- The vertical arm of a gantry: slides 1,100 up and down and carries a gripper with 100 kg.
- Datum: centre of the lower end. Length 1,680, between a foot plate and a head plate.
- Two opposite faces carry rails 28 wide, their backs 95 apart, each with 21 M8 screws from 40 to 1,640. Both rails must line up with the rack on a third face.
- Rack face: two M8 for a stop lug at 138 and 158, 20 off centre.
- Face opposite the rack: M5 pairs, 30 apart, at 310 and 1,580 for switch dogs.
- Both these faces: a 25 mm hose outlet at 50. Hoses run down inside.
- It passes a window 108 wide.
- Worst case: 900 N sideways, 260 below the lower end, with the lower guide at 1,380. Drive thrust 6.8 kN.
- Dry hall; 40 a year.

A 100 square tube with 10 mm wall passes the window with 4 on each side and keeps an 80 mm way for hoses. S235 suits, because foot, head and rack seat are welded on.

The sideways load acts 1,640 below the lower guide: 1.5 kN m, about 18 MPa at a rail screw. Stiffness matters more; the lower end moves about 1 mm.

The rail seats are 2.5 deep, which sets them 95 apart. They are 32 wide for a 28 rail, so each rail is pushed against the wall nearer the rack. Under a seat 7.5 of wall remains, six turns of M8; an 8 mm wall would leave little over four.

The tube is sawn first. Welding would distort finished seats, so the welded ram is stress-relieved and straightened before they are milled, tapped and ground.

The model, in OpenSCAD:

```openscad
// Ram tube. z = 0 is the underside of the 20 mm foot plate, so heights here are
// 20 more than those from the tube's lower end; the rack's face is -X.

$fn = 96;
eps = 0.01;

RAIL_W = 28;
RAIL_PITCH = 80;
RAIL_SCREW = 8;
Z_RAIL_L = 1680;
SADDLE_T = 25;
CARRIAGE_T = SADDLE_T;
RAM = 100;
RAM_WALL = 10;
RAM_R = 12;
RAM_GROOVE = [-RAIL_W / 2, RAIL_W / 2 + 4];  // a rail's seat; the wall toward the rack is its datum
RAM_GROOVE_DEPTH = 2.5;
BOX_H = 325;
HOSE_WAY_D = 25;
RAM_SEAT = RAM / 2 - RAM_GROOVE_DEPTH;
RAM_FOOT_T = 20;
RAM_L = RAM_FOOT_T + Z_RAIL_L;
LUG_H = 44;
LUG_Y = 20;
LUG_HOLES = 20;
LUG_SCREW = 8;
DOG_HOLES = 30;
DOG_SCREW = 5;
DOGS = [330, 1600];
RAM_OUTLET_Z = 70;
BUFFER_H = 30;
Z_STROKE = 1100;
RAM_Z = BOX_H + BUFFER_H - RAM_L;
LUG_Z = -CARRIAGE_T - BUFFER_H - Z_STROKE - RAM_Z - LUG_H / 2;
SIDES = [-1, 1];

function spaced(pitch, count = 2, middle = 0) =
    [for (k = [0 : count - 1]) middle + pitch * (k - (count - 1) / 2)];

function rail_stations(length, middle = 0) =
    spaced(RAIL_PITCH, ceil(length / RAIL_PITCH), middle);

// A hole down along -z from the face at z = 0.
module hole(d, depth) {
    translate([0, 0, -depth - eps])
        cylinder(d = d, h = depth + 2 * eps);
}

// A hole in the face toward side s of the X axis.
module hole_x(s, y, z, d) {
    translate([s * RAM / 2, y, z])
        rotate([0, s * 90, 0])
            hole(d, RAM_WALL);
}

// A hole in the rail's seat toward side s of the Y axis.
module hole_y(s, z, d) {
    translate([0, s * RAM_SEAT, z])
        rotate([-s * 90, 0, 0])
            hole(d, RAM_WALL - RAM_GROOVE_DEPTH);
}

module rounded_square(size, radius) {
    offset(r = radius)
        square(size - 2 * radius, center = true);
}

module hollow_section(size, wall, radius) {
    difference() {
        rounded_square(size, radius);
        rounded_square(size - 2 * wall, radius - wall);
    }
}

module ram_section() {
    difference() {
        hollow_section(RAM, RAM_WALL, RAM_R);
        for (m = [0, 1])
            mirror([0, m])
                translate([RAM_GROOVE[0], RAM_SEAT])
                    square([RAM_GROOVE[1] - RAM_GROOVE[0], RAM - RAM_SEAT]);
    }
}

difference() {
    translate([0, 0, RAM_FOOT_T])
        linear_extrude(Z_RAIL_L)
            ram_section();

    // rails
    for (s = SIDES, z = rail_stations(Z_RAIL_L, RAM_L - Z_RAIL_L / 2))
        hole_y(s, z, RAIL_SCREW);

    // hoses
    for (s = SIDES)
        hole_x(s, 0, RAM_OUTLET_Z, HOSE_WAY_D);

    // lug
    for (z = spaced(LUG_HOLES, 2, LUG_Z))
        hole_x(-1, LUG_Y, z, LUG_SCREW);

    // dogs
    for (y = spaced(DOG_HOLES), z = DOGS)
        hole_x(1, y, z, DOG_SCREW);
}
```
